- The underside skin of a drone's removable port wing.
- Datum: root edge, and the nose there. Root: tail at 520 mm, 48 mm deep. Tip, 1,275 mm out: nose at 225, tail at 520, 12 mm deep.
- Aileron: hinge line 432 mm aft, middle 781.5 mm out, 977 mm long with 3 mm of end float, nose radius 12 mm, travel 20° each way. Its end ribs, 4 mm thick, stand 288 and 1,275 mm out.
- Servo: case 52 mm long, flange 78 mm long, lying 35 to 113 mm ahead of the hinge line. The case starts 10 mm inboard of the aileron's middle. Its arm and pushrod work below the skin, in line with that middle.
- The servo must come out from below, moving outboard first. A lid with four 2.9 mm screws, 84 x 95 mm apart, covers the way out. The screws stand 30 mm inboard and 54 mm outboard of the aileron's middle, 33 and 128 mm ahead of the hinge line, and bite in bosses glued inside the skin.
- Rigid foam backs the skin. At 3 g it carries about 5 N/mm along the span.
- Yearly need: 60.

At 5 N/mm, a 0.5 mm skin sees 10 MPa, which ABS bears. Weight counts most this far out, so the thin sheet is right. It is thermoformed over a plug, and the openings are routed afterwards.

The aileron gap starts 290 mm out and runs off the tip. Its front edge lies 6 mm ahead of the hinge line, so the skin shrouds the aileron's round nose. At 20° the nose's lower corner comes only 3.4 mm ahead of the hinge line and never reaches that edge.

The servo's opening is 63.5 x 86 mm. That passes the case with its arm on, and leaves 4 mm at each end of the flange. All of it lies outboard of the servo's seat, since the servo slides that way first. A slot 19 mm wide for the arm and pushrod joins it to the aileron gap.

Four 3.4 mm holes round the opening take the lid's screws.

CAD program (CadQuery, mm):

```python
"""Outer lower port.

X runs outboard from the drone's middle, so the root edge lies at 1025; Y runs aft from the root's nose, and Z up from the chord plane.
"""

import math
import cadquery as cq

THIN_SKIN = 0.5  # of the outer wings, the tail, the control surfaces and the fairings round the boom tubes
SEAM = 0.3
PLY_MID = 4
CLEAR = {3: 3.4, 4: 4.5, 5: 5.5, 6: 6.6, 8: 9}
WEDGE, DROOP = 8.4, 4.4
LOW = WEDGE - DROOP
BOOM_X = 960
SADDLE_HALF = 65
TIP_X = 2300
WING_TE = 520  # trailing edge, at root and tip
OUTER = [(BOOM_X + SADDLE_HALF, 0, 48), (TIP_X, 225, 12)]  # x, leading edge, depth below the chord plane
FLAP_BAY = 468
FLAP_CHORD = 88
FLAP_MID = 24
FLAP_END = 8
FLAP_SPAN = FLAP_MID + 2 * (FLAP_BAY + FLAP_END) + 1
FLAP_FLOAT = 3  # at each end; the middle hinge locates the surface, and 50 K lengthen either half by 1.8
FLAP_PITCH = FLAP_SPAN + 2 * FLAP_FLOAT + PLY_MID  # between the middles of the ribs that carry it
SHROUD = 6
SERVO_Y = -60
SERVO_OPENING = ((-46, 17.5), (-117, -31))
SERVO_LID_SCREWS = ((-54, 30), (-128, -33))
AILERON_X = TIP_X - FLAP_PITCH / 2
AILERON_Y = WING_TE - FLAP_CHORD * math.cos(math.radians(DROOP))


def between(rows, x):
    """The row at x, on a straight line between the two rows."""
    a, b = rows
    return tuple(p + (q - p) * (x - a[0]) / (b[0] - a[0]) for p, q in zip(a, b))


def surface(le, te, depth, angle, wall):
    """The underside of an aerofoil: the poles of its two curves, and the end of the straight line aft of them."""
    angle = math.radians(angle)
    chord, low = te - le, depth - wall
    crest, knee = le + 0.3 * chord, te - min(110, 0.38 * chord)
    run = knee - crest

    def level(y):
        return (te - y) * math.tan(angle) - wall / math.cos(angle)

    nose = [(le + wall, 0), (le + wall, -0.55 * low), (le + 0.12 * chord + wall / 2, -low), (crest, -low)]
    back = [
        (crest, -low),
        (crest + 0.4 * run, -low),
        (knee - 0.3 * run, -level(knee - 0.3 * run)),
        (knee, -level(knee)),
    ]
    return nose, back, (te - wall / math.sin(angle), 0)


def skin_section(row):
    x, le, depth = row
    nose, back, end = surface(le, WING_TE, depth, LOW, 0)
    inner_nose, inner_back, inner_end = surface(le, WING_TE, depth, LOW, THIN_SKIN)
    return (
        cq.Workplane("YZ", origin=(x, 0, 0))
        .bezier(nose)
        .bezier(back)
        .lineTo(*end)
        .lineTo(*inner_end)
        .lineTo(*inner_back[-1])
        .bezier(inner_back[::-1])
        .bezier(inner_nose[::-1])
        .close()
        .val()
    )


def panel_skin(rows):
    """The lower skin of a panel, less half a seam at each end."""
    ends = (rows[0][0] + SEAM, rows[-1][0] - SEAM)
    return cq.Solid.makeLoft([skin_section(between(rows, x)) for x in ends], True)


def aileron_notch():
    """The aileron's gap in an outer skin."""
    length, width = FLAP_PITCH + 40, 140
    x, y = AILERON_X - FLAP_PITCH / 2 + PLY_MID / 2, AILERON_Y - SHROUD
    return (
        cq.Workplane("XY", origin=(x + length / 2, y + width / 2, 0))
        .box(length, width, 160)
        .edges("|Z")
        .fillet(5)
    )


def arm_slot():
    """The slot for a servo arm and its pushrod."""
    return (
        cq.Workplane("XY", origin=(AILERON_X, AILERON_Y + SERVO_Y + 23, 0))
        .slot2D(100, 19, 90)
        .extrude(-80)
    )


def servo_opening():
    """The opening that the servo comes out by."""
    xs, ys = SERVO_OPENING
    bay = (
        cq.Workplane("XY", origin=(AILERON_X - sum(xs) / 2, AILERON_Y + sum(ys) / 2, 0))
        .rect(xs[1] - xs[0], ys[1] - ys[0])
        .extrude(-80)
        .edges("|Z")
        .fillet(5)
    )
    return bay.union(arm_slot())


def servo_lid_screws(skin):
    """Points and outward normals on the panel's underside."""
    xs, ys = SERVO_LID_SCREWS
    spots = []
    for u in xs:
        for v in ys:
            x, y = AILERON_X - u, AILERON_Y + v
            through = cq.Edge.makeLine(cq.Vector(x, y, -100), cq.Vector(x, y, 0)).intersect(skin)
            point = min((vertex.Center() for vertex in through.Vertices()), key=lambda p: p.z)
            face = skin.facesIntersectedByLine((x, y, -100), (0, 0, 1))[0]
            normal = face.normalAt(point)
            spots.append((point, normal * -math.copysign(1, normal.z)))
    return spots


skin = panel_skin(OUTER)
result = cq.Workplane(obj=skin).cut(aileron_notch()).cut(servo_opening())
for point, way in servo_lid_screws(skin):
    result = result.cut(
        cq.Workplane(obj=cq.Solid.makeCylinder(CLEAR[3] / 2, 8, point + way * 4, way * -1))
    )
```
